The spun neck of a teapot is thin and not quite round, yet a loose lid has to sit on it and lift off freely. This piece finishes the mouth. Take the neck's top edge as datum: the neck is 74.4 mm outside and 72 mm inside. The lid's brim underneath is a cone falling outward at 10°, and its skirt, 69.7 mm in diameter, hangs 8 mm below the inner edge of its seat; plating will add 0.02 mm to each face. The piece is joined to the neck by heat, must seal against hot tea, and carries only the lid's 80 g. Parts of the folded handle pass 42 mm from the axis. Yearly need: 300.

I turn the collar from nickel silver tube and braze it on the neck's top edge. A spigot 71.6 mm across and 3.5 mm long locates it in the neck with 0.4 mm of play, room for a neck that is slightly out of round.

The heat can distort the mouth, so the bore is cut to 70 mm only after brazing, through the full 7 mm height. That gives the skirt 0.3 mm of play on diameter, 0.22 mm after plating. The spigot's wall is then 0.8 mm.

The seat is a 1.5 mm wide cone at the brim's own 10°, so the lid rests on a face and not on an edge. Outside, a half-round bead 2.5 mm high covers the neck's edge and stiffens the rim. It reaches 38.5 mm from the axis, clear of the folded handle.

The model, in OpenSCAD:

```openscad
// Collar. Z = 0 is the underside of the teapot's foot; the neck's top edge lies at Z = NECK_TOP.

$fn = 96;

SHEET = 1.2;  // body, spout and lid
NECK_R = 37.2;
NECK_TOP = 114.5;
MOUTH_D = 70;  // bored after brazing
MOUTH_DEPTH = 7;
NECK_PLAY = 0.4;  // of the collar in the spun neck, on whose top edge it is brazed
BEAD_H = 2.5;
RIM_W = 1.5;
RIM_Z = 118;
BRIM_SLOPE = 10;

// A point of the cone on which the lid's brim rests.
function seat(r) = [r, RIM_Z - (r - MOUTH_D / 2) * tan(BRIM_SLOPE)];

module collar_section() {
    bore = MOUTH_D / 2;
    spigot = NECK_R - SHEET - NECK_PLAY / 2;
    top = NECK_TOP + BEAD_H;
    bead_r = BEAD_H / 2;

    polygon([
        [bore + RIM_W, top],
        seat(bore + RIM_W),
        seat(bore),
        [bore, RIM_Z - MOUTH_DEPTH],
        [spigot, RIM_Z - MOUTH_DEPTH],
        [spigot, NECK_TOP],
        for (a = [-90 : 360 / $fn : 90])
            [NECK_R + bead_r * cos(a), NECK_TOP + bead_r + bead_r * sin(a)]
    ]);
}

rotate_extrude() collar_section();
```
